- Hand lever that draws a drive carrier into its bay, pushes it out again and serves as its handle.
- Datum: the pivot, a 2 mm steel pin. x rearward, y left, z up from mid-height.
- Bay wall on the left: inner face y = 7.7 ± 0.2, 1 thick, front edge x = -2.8; a slot 9 high begins 1.2 behind that edge, with 5 mm free outside the wall.
- Connector: 45 N over the last 4 mm; the hand may give 20 N.
- Housing (the bezel): plates 13.4 apart, pads round the pin 11.4 apart, front face x = -6.3. Along the lever the plates' front edges stand back at x = -3.9, with an ear of 5 radius round the pin. Ribs at y = -34.5, -25.5 and -16.5 stop the shut lever at x = 0.6. A stop lug lies below z = -6.7 on the left.
- Spring fingers on the left, from about x = 1.6 rearward, reach out to the bay wall above z = 4 and below z = -4. The fork swings through the gap between them.
- Latch hook: rear face x = -4.7, reaching to y = -47.3 from the right.
- A 7 mm light guide at y = -39 must show, and air must pass at y -34 to -8.
- A torsion spring of 4 mm bore sits round the pivot.
- Open: stopped behind the heel at 63°, with 30 N on the grip.
- Plastics V-0. 200,000 a year.

The 45 N has to come down well below 20 at the hand, because the latch takes its share too. With the wall about 8.2 from the pivot and the grip at 47, the ratio is 5.7 and the connector costs 7.9 N at the end of the stroke.

The heel is a fork. Its long prong enters the slot and pulls on the back of the wall's edge, drawing 7 mm from 45° to shut. The short one pushes on the front edge when opening. At 63° the long prong has swung clear inside the wall.

I mould it in V-0 PC-ABS, parted at mid-height. The bar is 6.8 deep but only 7.2 high at its waist, so air gets past above and below as well as through three slots. A 30 N pull gives about 35 MPa there. A window in the head clears the light guide.

The tip has a 1.3 catch, 1 mm of it under the hook, and chamfers that lead it between the plates. A 3.8 hub carries the spring, and the heel is cored to avoid a thick lump.

The model, in FreeCAD:

```python
"""Lever."""

import math

import FreeCAD as App
import Part
from FreeCAD import Vector

DRAFT = 0.5
EAR_R = 5
PIN_D = 2
PIN_PLAY = 0.15
SEAT_GAP = 11.4
BAR_FRONT, BAR_BACK, BAR_END, HUB_R = -6.2, -1.8, -47, 3.1
SPINE, SPINE_END = 0.6, -38  # back of the bar from the hub to the head
FORK_H, BODY_H, RIM_H = 7.2, 12.8, 15.6
ARBOR_D, ARBOR_H = 3.8, SEAT_GAP - 0.3  # the hub runs from pad to pad, and carries the spring
BODY_BACK, RIM_BACK, HEEL_END = -2.6, -4.2, 4  # over and under the fork, the heel ends where it swings clear of the left fingers
WAIST_Y, HEEL_RAMP, HEAD_RAMP = (-32.5, -11.5), 6.5, 2.5
HEAD_LEAD, HEAD_WINDOW = 1.2, (-45.2, -34.4, -4.6, 4.6)  # chamfer that leads the head between the bezel's plates, and its window for light and air
SLOTS = [(-16, -5.7, 3.2), (-24.5, -17.5, 4), (-33, -26, 4.6)]  # ends and height of each vent in the bar
CORE_R, CORE_W, CORE_ARC = 3.5, 2.2, (75, 195)
EJECT_PRONG, CAM_PRONG, FORK_ROOT = (-4.4, 10), (-1.6, 12.7), 6.2  # the fork takes the bay wall's edge, 1 thick and 1.2 wide
CAM_BACK = [(0.7, CAM_PRONG[1]), (HUB_R, 4.5)]
CATCH_X, CATCH = -4.3, 1.3  # 1 under the hook, which has 0.4 to spare when it snaps

slope = math.tan(math.radians(DRAFT))


def normals(points, i):
    """The inward normals of the sides before and after a corner."""
    a = (points[i] - points[i - 1]).normalize()
    b = (points[(i + 1) % len(points)] - points[i]).normalize()
    return Vector(-a.y, a.x, 0), Vector(-b.y, b.x, 0)


def outline(corners, inset):
    """A closed wire round (point, radius) corners, counterclockwise, with its sides moved in."""
    points = [Vector(*p) for p, _ in corners]
    bends = []
    for i, (_, r) in enumerate(corners):
        na, nb = normals(points, i)
        lean = (na + nb) * (1 / (1 + na.dot(nb)))
        bend = math.copysign(r, na.cross(nb).z) - inset
        center = points[i] + lean * (inset + bend)
        lean.normalize()
        bends.append((center - na * bend, center - lean * bend, center - nb * bend))

    edges = []
    for i, (start, mid, end) in enumerate(bends):
        last = bends[i - 1][2]
        if (start - last).Length > 1e-6:
            edges.append(Part.LineSegment(last, start).toShape())
        edges.append(Part.Arc(start, mid, end).toShape())
    return Part.Wire(edges)


def heel_slot(width):
    """The arced slot that cores the heel."""
    a0, a1 = (math.radians(a) for a in CORE_ARC)
    inner, outer = CORE_R - width / 2, CORE_R + width / 2

    def at(r, a, along=0):
        return Vector(r * math.cos(a) - along * math.sin(a), r * math.sin(a) + along * math.cos(a), 0)

    arcs = [
        Part.Arc(at(outer, a0), at(outer, (a0 + a1) / 2), at(outer, a1)),
        Part.Arc(at(outer, a1), at(CORE_R, a1, width / 2), at(inner, a1)),
        Part.Arc(at(inner, a1), at(inner, (a0 + a1) / 2), at(inner, a0)),
        Part.Arc(at(inner, a0), at(CORE_R, a0, -width / 2), at(outer, a0)),
    ]
    return Part.Wire([arc.toShape() for arc in arcs])


def drafted(bottom, top, z, height):
    """A solid between two wires, from z up."""
    wires = [bottom.translated(Vector(0, 0, z)), top.translated(Vector(0, 0, z + height))]
    return Part.makeLoft(wires, True, True)


def drafted_block(corners, height):
    """A solid on a convex polygon, counterclockwise, with sharp corners and drafted sides."""
    bottom = [Vector(*p) for p in corners]
    top = []
    for i, point in enumerate(bottom):
        na, nb = normals(bottom, i)
        top.append(point + (na + nb) * (height * slope / (1 + na.dot(nb))) + Vector(0, 0, height))
    loops = [bottom[::-1], top]
    for i in range(len(bottom)):
        loops.append([bottom[i - 1], bottom[i], top[i], top[i - 1]])
    faces = [Part.Face(Part.makePolygon(loop + loop[:1])) for loop in loops]
    return Part.Solid(Part.Shell(faces))


def lever_window(u0, u1, v0, v1, r):
    """A rounded window through the bar, between its edges."""
    corners = [((u0, v0), r), ((u1, v0), r), ((u1, v1), r), ((u0, v1), r)]
    depth = SPINE - BAR_FRONT + 0.2
    window = drafted(outline(corners, 0), outline(corners, depth * slope), 0, depth)
    # x, y and z turn to y, z and x
    return window.rotated(Vector(0, 0, 0), Vector(1, 1, 1), 120).translated(Vector(BAR_FRONT - 0.1, 0, 0))


head = [(BAR_BACK, BAR_END), (SPINE, SPINE_END)]

# the hub's round runs straight into the fillet at the spine, on a shared tangent
hub_round, hub_fillet = HUB_R - SPINE, 1
tx = hub_fillet / (hub_round + hub_fillet)
ty = -math.sqrt(1 - tx**2)
plan = [
    ((SPINE, hub_round / ty), hub_fillet),
    ((HUB_R, hub_round * (1 - tx) / ty), hub_round),
    (CAM_BACK[1], 1),
    (CAM_BACK[0], 1),
    (CAM_PRONG, 1),
    ((CAM_PRONG[0], FORK_ROOT), 1),
    ((EJECT_PRONG[0] + 0.2, FORK_ROOT), 1),
    (EJECT_PRONG, 0.8),
    ((BAR_FRONT, EJECT_PRONG[1]), 0.8),
    ((BAR_FRONT, SPINE_END), 1),  # this end is buried in the head
    ((SPINE, SPINE_END), 1),
]
lever = drafted(outline(plan, 0), outline(plan, FORK_H / 2 * slope), 0, FORK_H / 2)

# the catch, rooted in the head
catch = drafted_block(
    [(CATCH_X, BAR_END - CATCH), (CATCH_X + 0.4, BAR_END - CATCH), *head, (CATCH_X, SPINE_END)],
    FORK_H / 2,
)

# between the bezel's plates
head_body = drafted_block(
    [(BAR_FRONT, BAR_END), *head, (SPINE, WAIST_Y[0]), (BAR_FRONT, WAIST_Y[0])],
    BODY_H / 2,
)
lead_edges = [
    e
    for e in head_body.Edges
    if e.BoundBox.ZMin > BODY_H / 2 - 0.01 and e.BoundBox.XMin > (BODY_BACK + BAR_BACK) / 2
]
head_body = head_body.makeChamfer(HEAD_LEAD, lead_edges)
body_root = WAIST_Y[0] - HEAD_RAMP  # this end is buried in the head
heel_body = drafted_block(
    [(BAR_FRONT, body_root), (BODY_BACK, body_root), (BODY_BACK, HEEL_END), (BAR_FRONT, HEEL_END)],
    BODY_H / 2,
)

# in front of them, round the ear
ear_r = EAR_R + 0.25
rim = drafted_block(
    [(BAR_FRONT, BAR_END), (RIM_BACK, BAR_END), (RIM_BACK, HEEL_END), (BAR_FRONT, HEEL_END)],
    RIM_H / 2,
)
rim = rim.cut(Part.makeCone(ear_r, ear_r + RIM_H / 2 * slope, RIM_H / 2))
arbor = Part.makeCone(ARBOR_D / 2, ARBOR_D / 2 - ARBOR_H / 2 * slope, ARBOR_H / 2)

# the waist lets air past
waist_points = [
    Vector(SPINE, WAIST_Y[0] - HEAD_RAMP, RIM_H / 2),
    Vector(SPINE, WAIST_Y[0], FORK_H / 2),
    Vector(SPINE, WAIST_Y[1], FORK_H / 2),
    Vector(SPINE, WAIST_Y[1] + HEEL_RAMP, RIM_H / 2),
]
waist = Part.Face(Part.makePolygon(waist_points + waist_points[:1])).extrude(Vector(BAR_FRONT - SPINE, 0, 0))

# the heel is cored
core = drafted(heel_slot(CORE_W), heel_slot(CORE_W + RIM_H * slope), 1, RIM_H / 2)

lever = lever.multiFuse([head_body, heel_body, catch, rim, arbor]).cut(waist).cut(core)
lever = lever.fuse(lever.mirror(Vector(0, 0, 0), Vector(0, 0, 1)))

# the heel swings over the depth stop
lever = lever.cut(
    Part.makeBox(
        -BAR_FRONT, HEEL_END - WAIST_Y[1], RIM_H,
        Vector(BAR_FRONT, WAIST_Y[1], -BODY_H / 2 - RIM_H),
    )
)
lever = lever.cut(Part.makeCylinder((PIN_D + PIN_PLAY) / 2, RIM_H, Vector(0, 0, -RIM_H / 2)))

# the head's window round the light guide and the vents in the bar
lever = lever.cut(lever_window(*HEAD_WINDOW, 1.5))
for *ends, height in SLOTS:
    lever = lever.cut(lever_window(*ends, -height / 2, height / 2, 1))

result = lever.removeSplitter()
Part.show(result)
```
